Design the right rear arm of a folding quadcopter. Measure in mm from the hinge point: x forward, y outward, z up.

- **Hinge:** the axis runs outward, 67° from the nose, and dips 9°. Along it, from 7 inboard of the point, come a sliding cam (6.92 across, two keys 1.6 wide and 7.9 over both), a 6.2 spring from 3.2 to 8.4, and a 4 pin whose 7.2 head bears at 9.6. The spring gives 39 N. The arm folds 180° down and forward against a fixed stop post 40° wide and 1.85 high. Seen along the axis, the post's middle is 34° forward of straight down, and the cam's keys lie square to it when the arm is open.
- **Motor:** its base is 15.6 across, with three M1.6 holes on a 5.6 radius. The axis leans 10° outward and passes through (-42.8, 46.2, 17); the seat is 15 below that point.
- **Leads:** three motor wires and an aerial lead come through the pin's 2.7 bore. A flat cover 0.9 thick, bonded in from below, shuts them into the arm.

Thrust is 1.55 N at most and presses the arm onto its open stop. Outdoors, dry, 200,000 a year.

Thrust acts about 60 mm from the hinge point, which makes 94 mN m. Some 87 of that turns the arm onto its stop, about 21 N at the post. That, with the spring, calls for a stiff plastic, so I mould the arm in PA6-GF30.

- The beam is a channel 10 mm wide and 7.2 mm deep at the root, with 0.9 mm walls. It is open below, so the leads can be laid in and the mould draws. A ribbed slot, 1.8 mm wide, grips them.
- The barrel is 9.6 mm across with a 7 mm bore, two keyways and a 1.2 mm floor between spring and pin head. Its rim is cut back where the post runs.
- The barrel's outer end stays open, with an 8 mm seat for a cap, so the leads can be threaded. The root is 0.9 mm wider there, where they turn out of the pin.
- A cup with a 15.8 mm pilot centres the motor on a 1 mm floor.

CAD program (build123d, mm):

```python
"""Rear right arm. The origin is the hinge point; x runs outward along the hinge axis, y forward across it, and z up, parallel to the motor's axis."""

import math
from collections import namedtuple
from functools import cache
from build123d import *

DRAFT = 0.7
CANT = 10
FRONT_PIVOT, FRONT_HUB, FRONT_HEADING, FRONT_FOLD = (36, 34.2, 39), (64, 114.5, 44), 68.6, 110
REAR_PIVOT, REAR_HUB, REAR_HEADING, REAR_FOLD = (-43.2, 35.3, 24), (-86, 81.5, 41), 130, 180
REAR_SKEW = 62.5  # between the rear hinge and its arm
ARM_W, ARM_H, ARM_WALL, FRONT_OFFSET = 10, 7.2, 0.9, -1.2
CUP_D, CUP_RIM, CUP_SKIRT, CUP_FLOOR = 19.6, 2.6, 3.4, 1
ROOT_FAIRING, FAIRING_X, CAP_D = 0.9, (9, 17), 8  # the rear arms widen at the root, where the leads turn out of the hinge pin
CHANNEL_ROOTS = {"front": [(7, -9, 0), (7, 9, 0)], "rear": [(7.2, -9, 0), (4, -1.8, 0), (6, -0.7, 0), (6, 9, 0)]}
GRIP_X = 22
GRIP_W = 1.8
BARREL_D, BARREL_BORE, BARREL_FLOOR, BARREL_L, REAR_MOUTH = 9.6, 7, (8.4, 9.6), 10.5, -7
PIN_D = 4
PIN_HEAD = (7.2, 0.7)
HINGE_PLAY = 0.08
CAM_LIFT = 0.5
CAM_BACK = 3.2
POST = 20
POST_H = 1.85
KEY_W = 1.6
PIN_HOLE = PIN_D + HINGE_PLAY
Base = namedtuple("Base", "plan screws thick hub_d hub_end tail_d")
FRONT_BASE = Base([(0, 3.6, 0), (10, 5.9, 2), (17.8, 1.2, 1.6)], [(9.2, 3.6), (9.2, -3.6), (16, 0)], 1.6, 3.6, -3, 2.3)
REAR_BASE = Base([(0, 3.4, 0), (9.8, 3.4, 1.6), (13.3, 1.1, 1.2)], [(8.6, 1.8), (8.6, -1.8), (11.7, 0)], 1, 5.2, -2, 3.5)
HUB_TOP = 15
BASE_D = 15.6
MOTOR_SCREW_R = 5.6
LEAD_ANGLE = 205
UP = (0, 0, 1)
DOWN = (0, 0, -1)
AHEAD = (1, 0, 0)
CUT = Mode.SUBTRACT


def tan(angle):
    return math.tan(math.radians(angle))


def polar(radius, angle):
    return radius * math.cos(math.radians(angle)), radius * math.sin(math.radians(angle))


def oblong(x0, x1, y0, y1, r=0):
    return [(x0, y0, r), (x1, y0, r), (x1, y1, r), (x0, y1, r)]


def inset(corners, by):
    """The outline moved inward."""
    points = [Vector(x, y) for x, y, _ in corners]
    turn = math.copysign(1, sum(a.cross(b).Z for a, b in zip(points, points[1:] + points[:1])))
    moved = []
    for k, (_, _, r) in enumerate(corners):
        u, v = (points[k] - points[k - 1]).normalized(), (points[(k + 1) % len(points)] - points[k]).normalized()
        p = points[k] + Vector(-u.Y - v.Y, u.X + v.X) * (turn * by / (1 + u.dot(v)))
        moved.append((p.X, p.Y, r and max(r - by * math.copysign(1, turn * u.cross(v).Z), 0.25)))
    return moved


def rounded(points, radii):
    """Start, middle and end of the arc at each corner of a closed run of points."""
    arcs = []
    for k, (p, r) in enumerate(zip(points, radii)):
        u, v = (points[k - 1] - p).normalized(), (points[(k + 1) % len(points)] - p).normalized()
        half = math.radians(u.get_angle(v)) / 2
        arcs.append((p + u * (r / math.tan(half)), p + (u + v).normalized() * (r / math.sin(half) - r), p + v * (r / math.tan(half))) if r else (p, None, p))
    return arcs


def outline(corners, plane=Plane.XY):
    arcs = rounded([plane.from_local_coords((x, y, 0)) for x, y, _ in corners], [r for _, _, r in corners])
    edges = []
    for arc, following in zip(arcs, arcs[1:] + arcs[:1]):
        if arc[1] is not None:
            edges.append(Edge.make_three_point_arc(*arc))
        edges.append(Edge.make_line(arc[2], following[0]))
    return Wire(edges)


def prism(corners, z0, z1, draft=0, plane=Plane.XY):
    """The outline drawn at z0 and extruded to z1, narrowing by the draft."""
    start = outline(corners, plane.offset(z0))
    if not draft:
        return Solid.extrude(Face(start), plane.z_dir * (z1 - z0))
    return Solid.make_loft([start, outline(inset(corners, abs(z1 - z0) * tan(draft)), plane.offset(z1))], ruled=True)


def block(x0, x1, y0, y1, z0, z1):
    return Solid.make_box(abs(x1 - x0), abs(y1 - y0), abs(z1 - z0), Plane((min(x0, x1), min(y0, y1), min(z0, z1))))


def rod(at, d, length, way=UP, draft=0):
    """A round boss or pin of diameter d at its start, narrowing by the draft."""
    plane = Plane(at, z_dir=way)
    return Solid.make_cone(d / 2, d / 2 - length * tan(draft), length, plane) if draft else Solid.make_cylinder(d / 2, length, plane)


def turned(profile, start=0, sweep=360):
    """The profile (radius, z) revolved about z."""
    return Solid.revolve(Face(Wire.make_polygon([(*polar(r, start), z) for r, z in profile])), sweep, Axis.Z)


def ring(inner, outer, z0, z1, start=0, sweep=360):
    return turned([(inner / 2, z0), (outer / 2, z0), (outer / 2, z1), (inner / 2, z1)], start, sweep)


def cable_slot(at, along, width, mouth=UP):
    """A round-bottomed slot that grips a cable; it is open toward mouth."""
    return Plane(at, along, mouth).location * (rod((-2, 0, 0), width, 4, AHEAD) + prism(oblong(-2, 2, -width / 2, width / 2), 0, 4, -1))


def spot(place, *point):
    return (place * Pos(*point)).position


def heading(place, way=UP):
    return spot(place, *way) - place.position


class Arm:
    """A left arm: its place in the product, and its beam, hinge and motor in its own coordinates."""

    def __init__(self, pivot, hub, direction, skew, offset, top, fold, barrel, sense, base, root, grip_y):
        self.base, self.root = base, CHANNEL_ROOTS[root]
        self.place = Pos(pivot) * Rot(-CANT, 0, 0) * Rot(0, 0, direction - skew)
        self.beam, self.offset, self.top, self.fold, self.sense = Rot(0, 0, skew), offset, top, fold, sense
        self.seat = spot((self.place * self.beam).inverse(), *hub) - Vector(0, 0, HUB_TOP)
        self.motor = self.beam * Pos(self.seat) * Rot(0, 0, LEAD_ANGLE)
        self.hinge = barrel.location
        self.cam = self.hinge * Rot(0, 0, -sense * fold / 2)
        self.rise = math.degrees(math.atan2(self.seat.Z - CUP_SKIRT - top + ARM_H, self.seat.X))
        self.underside = Location((0, offset, top - ARM_H), (0, -self.rise, 0))
        self.neck = self.seat.X - 15
        self.roof_rise = math.degrees(math.atan2(self.seat.Z + CUP_RIM - 0.5 - top, self.neck))
        self.cup = spot(self.underside.inverse(), *(self.seat - Vector(0, 0, CUP_SKIRT)))
        self.grip = GRIP_X, grip_y, self.floor(GRIP_X) + ARM_WALL + 1.2

    def floor(self, x):
        return self.top - ARM_H + x * tan(self.rise)

    def roof(self, x):
        return self.top + min(x, self.neck) * tan(self.roof_rise)


FRONT = Arm(FRONT_PIVOT, FRONT_HUB, FRONT_HEADING, 0, FRONT_OFFSET, -0.9, FRONT_FOLD, Plane((0, 0, 0), (*polar(1, 270 - FRONT_HEADING), 0), DOWN), -1, FRONT_BASE, "front", 0)
REAR = Arm(REAR_PIVOT, REAR_HUB, REAR_HEADING, REAR_SKEW, 0, ARM_H / 2, REAR_FOLD, Plane((REAR_MOUTH, 0, 0), (0, *polar(1, 240)), AHEAD), -1, REAR_BASE, "rear", -1)


def arm_section(arm, x, wall, wider=0, slimmer=0):
    """Across the beam: a flat back that falls away toward the leading side, drawn on below the open underside."""
    top, front, rear = arm.roof(x), arm.offset - ARM_W / 2 + slimmer, arm.offset + ARM_W / 2 + wider
    low = arm.floor(x) - 2 - 2 * wall
    corners = [(front - 0.05, low, 0), (rear + 0.05, low, 0), (rear - 0.2, top, 2.4), (front + 3.2, top, 4), (front + 0.12, top - 2.3, 2)]
    return outline(inset(corners, wall), Plane.YZ.offset(x))


def below_arm(arm):
    return arm.underside * block(-60, 160, -120, 120, -60, 0)


def channel_plan(arm, by=0):
    """All beyond the channel's end at the root."""
    return prism(inset([*arm.root, (120, 9, 0), (120, -9, 0)], by), arm.floor(0) - 4, 20, DRAFT)


@cache
def arm_room(arm):
    """The wire channel and the hollow under the motor, in the beam's coordinates."""
    x, y, z = arm.seat
    root = [(7, 0)] if arm is FRONT else [(3, -ROOT_FAIRING), *zip(FAIRING_X, (-ROOT_FAIRING, 0))]
    channel = Solid.make_loft([arm_section(arm, at, ARM_WALL, slimmer=by) for at, by in (*root, (arm.neck, 0), (x - 5.2, 0))], ruled=True) & channel_plan(arm)
    lead_hole = Pos(arm.seat) * rod((*polar(5.6, LEAD_ANGLE), 0), 3.8, 3, DOWN)
    return channel + [rod((x, y, z - CUP_FLOOR), CUP_D - 2.6, 6, DOWN, -2), lead_hole]


def arm_beam(arm):
    x, y, z = arm.seat
    with BuildPart() as beam:
        root = [(0, 1.9), (7, 0)] if arm is FRONT else [(-4, -ROOT_FAIRING), *zip(FAIRING_X, (-ROOT_FAIRING, 0))]
        add(Solid.make_loft([arm_section(arm, at, 0, slimmer=by) for at, by in (*root, (arm.neck, 0))], ruled=True))
        add(Solid.make_loft([arm_section(arm, arm.neck + 3 * k, 0, wider, slimmer) for k, (wider, slimmer) in enumerate(((0, 0), (0.6, 0), (3.2, 0), (6.2, 0.1), (7, 0.5)))]))
        add(rod((x, y, z - CUP_SKIRT - 2), CUP_D + 0.1, CUP_SKIRT + 2 + CUP_RIM, draft=1.5))
        add(below_arm(arm), mode=CUT)
        add(arm_room(arm), mode=CUT)
        add(rod((x, y, z), BASE_D + 0.2, CUP_RIM + 1, draft=-18), mode=CUT)  # pilot of the motor base
        add(rod((x, y, z - 2), 5, 3), mode=CUT)
        far = arm.neck - 2
        for at, gap in ((GRIP_X, cable_slot(arm.grip, AHEAD, GRIP_W, DOWN)), (far, prism(oblong(far - 1, far + 1, arm.offset - 3.3, arm.offset + 3.3), arm.roof(far), arm.floor(far), -1))):
            rib = prism(oblong(at - 0.45, at + 0.45, -9, 9), arm.floor(at), arm.roof(at), -1) - gap  # the cover is bonded under these ribs
            add((rib - Pos(heading(arm.underside) * ARM_WALL) * below_arm(arm)) & Solid.make_loft([arm_section(arm, at + k, ARM_WALL / 2) for k in (-1, 1)], ruled=True))
    return beam.part


def barrel_bore():
    """Pin hole, spring pocket and keyways of a hinge barrel."""
    with BuildPart() as bore:
        add(turned([(0, -1), (BARREL_BORE / 2, -1), (BARREL_BORE / 2, CAM_BACK + CAM_LIFT), (BARREL_BORE / 2 - 0.07, BARREL_FLOOR[0]), (PIN_HOLE / 2, BARREL_FLOOR[0]), (PIN_HOLE / 2, BARREL_FLOOR[1]), (0, BARREL_FLOOR[1])]))
        add(prism(oblong(-4.05, 4.05, -KEY_W / 2 - 0.08, KEY_W / 2 + 0.08), -1, CAM_BACK + CAM_LIFT + 0.4, 0.55))
    return bore.part


def stop_notch(arm):
    """The barrel's rim is cut back where the stop post runs."""
    return ring(BARREL_BORE - 1, BARREL_D + 0.6, -1, POST_H + 0.15, -arm.fold / 2 - POST, arm.fold + 2 * POST)


def pin_well(length=9):
    return rod((0, 0, BARREL_FLOOR[1]), PIN_HEAD[0] + 0.2, length, draft=-0.6)


ROOT_Y, CAP_T = -ARM_W / 2 - ROOT_FAIRING - 0.1, 1.05


def before_root(depth):
    """All beyond the leading face of a rear arm's root, which also ends its barrel."""
    return REAR.beam * block(-60, 60, -90, ROOT_Y + depth, -20, 20)


def cap_seat(length=14, play=0):
    return rod((0, 0, 0), CAP_D - play, length, AHEAD) & before_root(CAP_T)


def motor_screw_places():
    return [polar(MOTOR_SCREW_R, angle) for angle in (60, 180, 300)]


def left_arm(arm):
    r = BARREL_D / 2
    with BuildPart() as part:
        add(arm.beam * arm_beam(arm))
        if arm is FRONT:
            add(arm.hinge * turned([(0, 0), (r - 0.1, 0), (r + 0.02, ARM_H - arm.top), (r - 0.04, BARREL_L - 0.2), (r - 0.24, BARREL_L), (0, BARREL_L)]))
            foot = Pos(arm.seat) * Rot(0, 0, -22)  # stub leg at the tip
            level = arm.floor(arm.seat.X + 10) - arm.seat.Z
            add(foot * prism(oblong(9.35, 13, -3.4, 3.4, 1.5), level, -7, 4))
            add(foot * prism(oblong(8.9, 13, -3.4, 3.4, 1.5), level, 0.5, 8))
        else:
            add(block(-20, 20, -20, 0, -9, 9), mode=CUT)
            add(arm.hinge * rod((0, 0, 0), BARREL_D, 18) - before_root(0))
            add([arm.beam * (arm_room(arm) & block(0, GRIP_X - 2, -9, 9, -9, 9)), cap_seat()], mode=CUT)
        add([arm.cam * tool for tool in (barrel_bore(), stop_notch(arm), pin_well())], mode=CUT)
        add([arm.motor * rod((*at, -2), 1.8, 3) for at in motor_screw_places()], mode=CUT)
    return part.part


@cache
def make_rear_left_arm():
    return left_arm(REAR)


part = make_rear_left_arm()

with BuildPart() as mirrored:
    add(part)
    mirror(about=Plane.XZ, mode=Mode.REPLACE)

result = mirrored.part
```
